Background: this hub joins two folding blades to a drone's propeller shaft, turning clockwise from above. z = 0 is its underside.

- Shaft from below: 9.97 mm up to z = 8.4, then 9.3 mm with two flats 7.42 mm apart, ending at 13.4, with an M4 thread in its end.
- Two steel sleeves, 46 mm apart, 8.03 mm across where the hub grips them, z = 1.2 to 4.1; a 10 mm flange below that.
- Round each sleeve, washers up to 16 mm across lie between z = 4.1 and 5.4; the blade's eye lies above them.
- A flat tie plate, 18 mm wide, rests on the hub at z = 14.9.
- Blades fold past 90 degrees both ways, then stop. At 5 and 10 mm out from the pivot, the leading edge is 8.9 and 9.7 mm from the blade's centre line, the trailing edge 9.1 and 11.4.
- Loads: 2.2 N m; 90 N lift, half on each blade, 170 mm out from its pivot; 0.78 kN outward at each sleeve.
- 600 a year.

Bores, pockets and a shaped block, all reached from above or below: I mill it from 7075-T6 on both sides. Only the set screws' holes come from the side, in a jig.

The base is a bar 18 mm wide and 5.2 mm thick. Pockets of 16.3 mm hold the washers, and reliefs underneath make room for the sleeves' flanges. Just inside them, 45 N at 179 mm bends the full section with 8.1 N m on 81 mm³, 99 MPa, and the pull adds 8. Beside the sleeves the metal is thinner, but there the plate above shares the moment.

A block rises 9.7 mm between the blades to carry the plate. It ends in four prongs that stop the folding. Their ends slope 15 and 25 degrees, to suit the leading and trailing edges, so a folded blade lies flat on them, at about 96 and 92 degrees.

The shaft enters a 10 mm bore, then a socket 7.5 mm across flats that takes the torque. It stops against a 1.5 mm floor, and an M4 screw through that floor takes the lift. Two M3 set screws press on the flats. Each is 5 mm long and ends 8.7 mm from the axis, inside the 17.6 mm boss.

CAD program (build123d, mm):

```python
"""Upper hub."""

import math
from build123d import *

BREAK = 0.3  # lead-in chamfers
CLEAR = {2: 2.4, 2.5: 2.9, 3: 3.4, 4: 4.1}
WAVE_H = 0.8
SHAFT_D = 10
END_GAP = 0.3
FLATS = 7.5
FLAT_H = 5
SOCKET_D = 9.8
SOCKET_CORNER = 1.6
PIVOT_X = 23
HUB_W = 18
HUB_T = 5.2
ROOT_T, ROOT_GAP, SHIM_T = 9, 0.2, 0.5
PLATE_Z = HUB_T + ROOT_GAP + ROOT_T + SHIM_T
BLOCK_X, BLOCK_Y, PRONG_W, NOTCH_X = 13, 7.5, 2.5, 7.5  # the forked block between the plates stops the blades
PRONG_LEAD, PRONG_TRAIL = 15, 25  # slopes of the prongs' ends, on which the edges of a folded blade lie flat
UPPER_BOSS_D = 17.6
RELIEF_R, RELIEF_H, SET_SCREW_Z = 9.3, 1.2, 11
HUB_FLOOR = 1.5  # on the shaft's end
ROOT_HOLE = 8
SPRING_ROOM = 16.3
SPRING_Z = HUB_T + ROOT_GAP - SHIM_T - WAVE_H


def chamfered(points):
    """The outline with a chamfer at each point that has a third number."""
    out = []
    for before, point, after in zip([points[-1], *points], points, [*points[1:], points[0]]):
        here = Vector(point[:2])
        out += [tuple(here + (Vector(p[:2]) - here).normalized() * point[2])[:2] for p in (before, after)] if len(point) > 2 else [point]
    return out


def half_section(points):
    """Sketch of a turned piece through (radius, height) points."""
    with BuildSketch(Plane.XZ) as sketch:
        with BuildLine():
            Polyline(*chamfered(points), close=True)
        make_face()
    return sketch.sketch


def drive_socket():
    """Takes the two flats at an end of the long shaft."""
    with BuildSketch() as socket:
        Circle(SOCKET_D / 2)
        Rectangle(SOCKET_D + 1, FLATS, mode=Mode.INTERSECT)
        fillet(socket.vertices().filter_by(lambda v: abs(v.Y) > 1), SOCKET_CORNER)
    return socket.sketch


def stop_block(boss, hand):
    """Carries the top plate; its four prongs end the blades' folding. hand: 1 under a propeller that turns anticlockwise."""
    inner = BLOCK_Y - PRONG_W
    left, right = (BLOCK_X - PRONG_W / 2 * math.tan(math.radians(slope)) for slope in (PRONG_LEAD, PRONG_TRAIL)[::hand])
    end = [(right, -BLOCK_Y), (2 * BLOCK_X - right, -inner), (2 * BLOCK_X - left, inner), (left, BLOCK_Y)]
    with BuildSketch(Plane.XY.offset(HUB_T)) as block:
        Polygon(*end, *[(-x, -y) for x, y in end], align=None)
        Circle(boss / 2)
        fillet([v for v in block.vertices() if abs(v.X) < BLOCK_X - 1], 2.1)
        with Locations((NOTCH_X + 5, 0), (-NOTCH_X - 5, 0)):
            RectangleRounded(10, 2 * inner, 2.5, mode=Mode.SUBTRACT)
        fillet([v for v in block.vertices() if abs(v.X) > BLOCK_X - 1], BREAK)
    return block.sketch


def pivot_seats():
    """The bores for the sleeves, and round each the room for its wave washer."""
    with BuildPart() as seats:
        with GridLocations(2 * PIVOT_X, 0, 2, 1):
            Cylinder(ROOT_HOLE / 2, 2 * HUB_T)
            with Locations((0, 0, HUB_T)):
                Cylinder(SPRING_ROOM / 2, 2 * (HUB_T - SPRING_Z))
    return seats.part


def hub_reliefs():
    with BuildSketch() as reliefs:
        with GridLocations(2 * (PIVOT_X + 2), 0, 2, 1):
            SlotCenterToCenter(4, 2 * RELIEF_R)
    return reliefs.sketch


HUB_SOCKET_Z = PLATE_Z - HUB_FLOOR - FLAT_H + END_GAP

with BuildPart() as hub:
    with BuildSketch():
        SlotCenterToCenter(2 * PIVOT_X, HUB_W)
    extrude(amount=HUB_T)
    add(pivot_seats(), mode=Mode.SUBTRACT)
    extrude(stop_block(UPPER_BOSS_D, -1), PLATE_Z - HUB_T)
    extrude(hub_reliefs(), RELIEF_H, mode=Mode.SUBTRACT)
    revolve(half_section([(0, 0), (SHAFT_D / 2 + BREAK, 0), (SHAFT_D / 2, BREAK), (SHAFT_D / 2, HUB_SOCKET_Z), (0, HUB_SOCKET_Z)]), Axis.Z, mode=Mode.SUBTRACT)
    extrude(drive_socket(), PLATE_Z - HUB_FLOOR, mode=Mode.SUBTRACT)
    Hole(CLEAR[4] / 2)
    with Locations(Location((0, 0, SET_SCREW_Z), (90, 0, 0))):
        Cylinder(3 / 2, HUB_W, mode=Mode.SUBTRACT)

result = hub.part
```
